This plate closes the rear of a 250 mm lathe chuck, seats it on the spindle and carries its driving ring, which pushes sideways with 10.3 kN; 2,000 a year, in coolant, and 60 mm bar passes. Forward of the spindle flange, the nose is an A2-5 (82.563 mm, 7.125° a side, 13 high) with M10 bolts at 45°+90°n and a 15.9 mm button at 75°, on a 104.8 circle; on that circle a 6 mm pin (270°, standing 10 out) and four M8 threads (15°+90°n) sit in the body's 120 mm hub, which ends at 17 in a 210 mm cavity. The ring's 132 mm bore starts at 39.5, its rear face reaching radius 71, and a 131.4 mm foot on the hub begins at 54; two pinions at 65° and 245°, 28 up, are 18 mm thick from radius 60 to 76 and up to 44.95 beyond, fitted last.

Everything that centres the ring on the spindle is on this one piece, so taper, spigot, sleeve and thrust shoulder can be ground true to one axis. The sleeve is 131.98 mm across, for 0.02 mm of play, and carries the ring over about 13 mm: 10,300 / (132 × 13) = 6 N/mm². Its wall is 5.5 mm, with 0.5 mm of space round the hub for oil, which two 3 mm cross holes lead to the bearing.

I forge it from C45, since a disc with a tall collar would waste much bar, and induction harden the running faces and the taper. The taper is 14.5 mm deep, so the 13 mm nose can't bottom.

The web is 8 mm thick. Two scallops of 46 mm let the pinions slide in over it, and 19 mm holes in the collar pass their shanks. Screw heads are sunk below the rear face, and two M8 threads push the plate off the hub.

The part in build123d (millimetres):

```python
"""Back plate.

Z runs toward the work from the chuck's front face, so the spindle flange, the brief's datum, lies at REAR, -89.
Angles run anticlockwise as seen from the work. The scroll is the driving ring.
"""

from math import radians, tan
from build123d import *

BORE_R = 38
REAR = -89
EDGE = 0.5
HUB_R = 60
HUB_END = -72
CAVITY_R = 105
LEAD_IN = 1
JAWS = 4
PLAY, FIT = 0.05, 0.02  # of running fits, and of the ground fits that centre the work
BOLT_R = 52.4
BOLT_AT = 45
BOLT_HOLE = 11
TAPER_D, TAPER_ANGLE, TAPER_DEPTH = 82.563, 7.125, 14.5
TAPER_END = TAPER_D / 2 - TAPER_DEPTH * tan(radians(TAPER_ANGLE))
BUTTON_D, BUTTON_DEPTH, BUTTON_AT = 16.3, 8.5, 75  # pocket for the drive button
OIL_D = 3
SCROLL_BACK = -49.5
SCROLL_BORE = 66
COLLAR_R = 71
BEARING_R, BEARING_END = SCROLL_BORE - FIT / 2, -35.5  # the scroll runs here, as no wheel reaches the hub
PLATE_WEB, RING_IN, RING_HOLE, SCALLOP_D, OIL_Z = -81, 60.5, 19, 46, -42.5
PLATE_SCREW_AT = 15
PLATE_SCREW_SEAT = -80
PLATE_HOLE = 9
PLATE_CBORE = 15
THRUST = SCROLL_BACK - 2 * PLAY  # the scroll has 0.15 of end play in all
SPIGOT_R, JACK_AT = CAVITY_R, (165, 345)  # a transition fit, H6/js6; two M8 screws jack it out
DOWEL_D = 6
DOWEL_AT = 270
DOWEL_DRILL = 11
DOWEL_SLIP = 0.02
TOE = 76
PINION_AT = (65, 245)
PINION_Z = -61
M8 = (8, 6.8)
FLIP = Rot(180, 0, 0)


def polar(r, angle):
    return Vector(r, 0).rotate(Axis.Z, angle)


def radial(angle, level, r=0):
    """A plane that looks outward, r from the axis."""
    return Plane((0, 0, level), x_dir=polar(1, angle + 90), z_dir=polar(1, angle)).offset(r)


JAW_AT = [k * 360 / JAWS for k in range(JAWS)]
BOLTS = [polar(BOLT_R, BOLT_AT + a) for a in JAW_AT]
PLATE_SCREWS = [polar(BOLT_R, PLATE_SCREW_AT + a) for a in JAW_AT]
BUTTON = polar(BOLT_R, BUTTON_AT)
DOWEL, JACKS = polar(BOLT_R, DOWEL_AT), [polar(BOLT_R, a) for a in JACK_AT]
PINIONS = [radial(a, PINION_Z) for a in PINION_AT]


def from_behind(points, level):
    return [Pos(p.X, p.Y, level) * FLIP for p in points]


with BuildPart() as plate:
    with BuildSketch(Plane.XZ) as section:
        Polygon((TAPER_D / 2, REAR), (SPIGOT_R, REAR), (SPIGOT_R, PLATE_WEB - EDGE), (SPIGOT_R - EDGE, PLATE_WEB),
                (COLLAR_R, PLATE_WEB), (COLLAR_R, THRUST), (BEARING_R, THRUST), (BEARING_R, BEARING_END - EDGE),
                (BEARING_R - EDGE, BEARING_END), (RING_IN, BEARING_END), (RING_IN, HUB_END), (BORE_R, HUB_END),
                (BORE_R, REAR + TAPER_DEPTH), (TAPER_END, REAR + TAPER_DEPTH), align=None)
        chamfer(section.vertices().sort_by_distance((TAPER_D / 2, REAR))[0], LEAD_IN)
    revolve()
    with Locations(*[plane.offset(SPIGOT_R) for plane in PINIONS]):  # the pinions pass over the web and through the collar
        CounterBoreHole(RING_HOLE / 2, SCALLOP_D / 2, SPIGOT_R - TOE, SPIGOT_R - HUB_R + 1)
    with Locations(*[radial(a, OIL_Z, BEARING_R) for a in PINION_AT]):  # oil holes, where the bearing carries least
        Hole(OIL_D / 2, BEARING_R - HUB_R)
    with Locations((DOWEL.X, DOWEL.Y, HUB_END)):
        Hole((DOWEL_D + DOWEL_SLIP) / 2, DOWEL_DRILL)
    with Locations(*from_behind(JACKS, REAR)):
        Hole(M8[0] / 2)
    with Locations(*from_behind(BOLTS, REAR)):
        Hole(BOLT_HOLE / 2)
    with Locations(*from_behind(PLATE_SCREWS, REAR)):
        CounterBoreHole(PLATE_HOLE / 2, PLATE_CBORE / 2, PLATE_SCREW_SEAT - REAR)
    with Locations(*from_behind([BUTTON], REAR)):
        Hole(BUTTON_D / 2, BUTTON_DEPTH)

result = plate.part
```
